Pressing the back of a toy robot's head wakes it, through a cap that must pass on a finger's push but ignore a table top or a flat hand. Taking the seat inside the shell as datum, the shell's hole is 5.4 mm across, the pocket inside it is 7 mm across, and a rib 3 mm high stands 3.05 mm to one side of the axis; the outer surface lies about 4 mm outside the seat and slopes about 31°, falling away from the rib. A switch with a 3.5 mm round plunger waits 1.3 mm inside the seat, needs 3.5 N and moves 0.25 mm; 50,000 caps are needed a year.

The sloping outer surface settles the main choice: the cap must follow it, so it cannot be allowed to turn. A flat on the flange runs beside the shell's rib with 0.15 mm to spare. With the rib at 3.05 mm and the flat at 2.9 mm that hold is too slight: the cap can also shift 0.15 mm on the plunger, away from the rib, and then only 3.25 - 3.05 - 0.15 = 0.05 mm of the flange still catches, less than the mouldings and the switch's place may vary. So the flat lies 2.7 mm from the axis, and the shell's designer is asked to move the rib in by 0.2 mm, to 2.85 mm. Then 3.25 - 2.85 - 0.15 = 0.25 mm catches, and still 0.2 mm if the cap shifts by all its 0.2 mm of play in the hole. The skirt keeps nearly 0.8 mm of wall at the flat. The middle of the flat comes level with the hole's edge, but to either side the flange still overlaps it, so the cap stays in.

The cap is 5 mm across and stands 0.2 mm proud. Its pressing face lies 0.3 mm from the plunger. A flat object sinks it about 0.4 mm before resting on the rounded shell, short of the 0.55 mm at which the switch bottoms; whether the switch can close earlier is to be tested. A fingertip follows it further in.

A 6.5 mm flange behind the wall keeps the cap from falling out. It runs on as a 2 mm skirt round the plunger, with a 3.8 mm bore that guides the two together. A 2.8 mm core hollows the cap to walls of about 1.1 mm at the sides and 1.3 mm outside, so the slope does not sink.

It is moulded in ABS, parted and gated at the foot of the skirt, out of sight.

CAD program (FreeCAD, mm):

```python
"""Wake button. A flanged cap over the tact switch, drawn where it lies in the head: its axis at X 15, Y 2, the shell's seat at Z -15.4, the outside toward -Z"""

import math
import FreeCAD as App
import Part
from FreeCAD import Vector

HEAD_HALF = 24.8
HEAD_FRONT, HEAD_TOP, HEAD_BOTTOM = (23.5, 2.6), (24, 2.15), (26.8, 2.55)
HEAD_BACK = (23, 2.3)
HEAD_FULLNESS = (2.2, 2, 2.2, 3)  # side outline: brow, crown, nape, chin
BEZEL_SEAT = 1.1
BUTTON_AT, BUTTON_D, BUTTON_FLANGE, BUTTON_FLANGE_T, BUTTON_SEAT = (15, 2), 5, 6.6, 1, -15.4
BUTTON_PROUD = 0.2
BUTTON_FLAT = 2.7  # on the flange: a rib of the shell, to be moved in from 3.05 to 2.85 from the axis, keeps it from turning
BUTTON_SKIRT = 3
TACT_SWITCH_BUTTON = 3.5  # button diameter


def slope(angle):
    return math.tan(math.radians(angle))


def pin(d, start, end, draft):
    """A round along Z, d across at start; it narrows toward end by the draft, or widens if that is negative."""
    length = abs(end - start)
    tip = d / 2 - length * slope(draft)
    return Part.makeCone(d / 2, tip, length, Vector(*BUTTON_AT, start), Vector(0, 0, end - start))


def quarter_poles(fullness):
    """The Bezier poles of a quarter oval from (1, 0) to (0, 1). Fullness 2 is an ellipse, 6 nearly a square."""
    f = (2 ** (-1 / fullness) - 2 ** -0.5) / 0.196
    handle, corner = 0.414 + 0.45 * f, 0.776 + 0.224 * f
    return [Vector(1, 0, 0), Vector(1, handle, 0), Vector(corner, corner, 0), Vector(handle, 1, 0), Vector(0, 1, 0)]


def quarter(fullness, steps):
    curve = Part.BezierCurve()
    curve.setPoles(quarter_poles(fullness))
    return [curve.value(k / steps) for k in range(steps + 1)]


def spline(points, start, end):
    """A cubic spline through the points at parameters 0, 1, 2 and on, with these derivatives at its ends."""
    last = len(points) - 1
    rows = [(points[0] + start * (1 / 3), 0)]
    for k in range(1, last):
        low = 1 / 4 if k == 1 else 1 / 6
        high = 1 / 4 if k == last - 1 else 1 / 6
        value, factor = rows[-1]
        pivot = 1 - low - high - low * factor
        rows.append(((points[k] - value * low) * (1 / pivot), high / pivot))
    poles = [points[-1], points[-1] - end * (1 / 3)]
    for value, factor in reversed(rows):
        poles.append(value - poles[-1] * factor)
    poles.append(points[0])
    poles.reverse()
    curve = Part.BSplineCurve()
    curve.buildFromPolesMultsKnots(poles, [4] + [1] * (last - 1) + [4], [float(k) for k in range(last + 1)], False, 3)
    return curve.toShape()


def oval(x, right, up, left, down, fullness):
    """A smooth section on the plane at x: its reach four ways, and the fullness of its four quarters."""
    halves = []
    for a, v, b, first, second in ((right, up, -left, *fullness[:2]), (-left, -down, right, *fullness[2:])):
        points = [Vector(x, v * p.y, a * p.x) for p in quarter(first, 5)]
        points += [Vector(x, v * p.y, b * p.x) for p in quarter(second, 5)[-2::-1]]
        halves.append(spline(points, Vector(0, v * 0.34, 0), Vector(0, -v * 0.34, 0)))
    return Part.Wire(halves)


def head_skin(proud=0):
    """The head's surface, lofted from ear to ear, or one that lies so much outside it."""
    sections = []
    for k in range(-8, 9):
        x = math.sin(math.radians(10.5 * abs(k))) ** 0.9
        front, top, back, bottom = ((reach + proud) * (1 - x ** n) ** (1 / n) for reach, n in (HEAD_FRONT, HEAD_TOP, HEAD_BACK, HEAD_BOTTOM))
        sections.append(oval((HEAD_HALF + proud) * (x if k > 0 else -x), front, top, back, bottom, HEAD_FULLNESS))
    return Part.makeLoft(sections, True, False, False, 8)


skirt_end = BUTTON_SEAT + BUTTON_SKIRT

core = pin(BUTTON_D - 2.2, skirt_end, -25, 1).common(head_skin(-BEZEL_SEAT))

button = pin(BUTTON_D, BUTTON_SEAT, -25, 1).common(head_skin(BUTTON_PROUD))
button = button.fuse(pin(BUTTON_FLANGE - 0.1, BUTTON_SEAT, skirt_end, -0.7)).removeSplitter()
button = button.cut(pin(TACT_SWITCH_BUTTON + 0.3, BUTTON_SEAT + BUTTON_FLANGE_T, skirt_end, -1))
button = button.cut(core)

flat = Part.makeBox(5, 20, 20, Vector(-5, -10, -10))
flat.Placement = App.Placement(
    Vector(BUTTON_AT[0] - BUTTON_FLAT, 0, skirt_end),
    App.Rotation(Vector(0, 1, 0), -1),
).multiply(flat.Placement)
button = button.cut(flat)

result = button
Part.show(result)
```
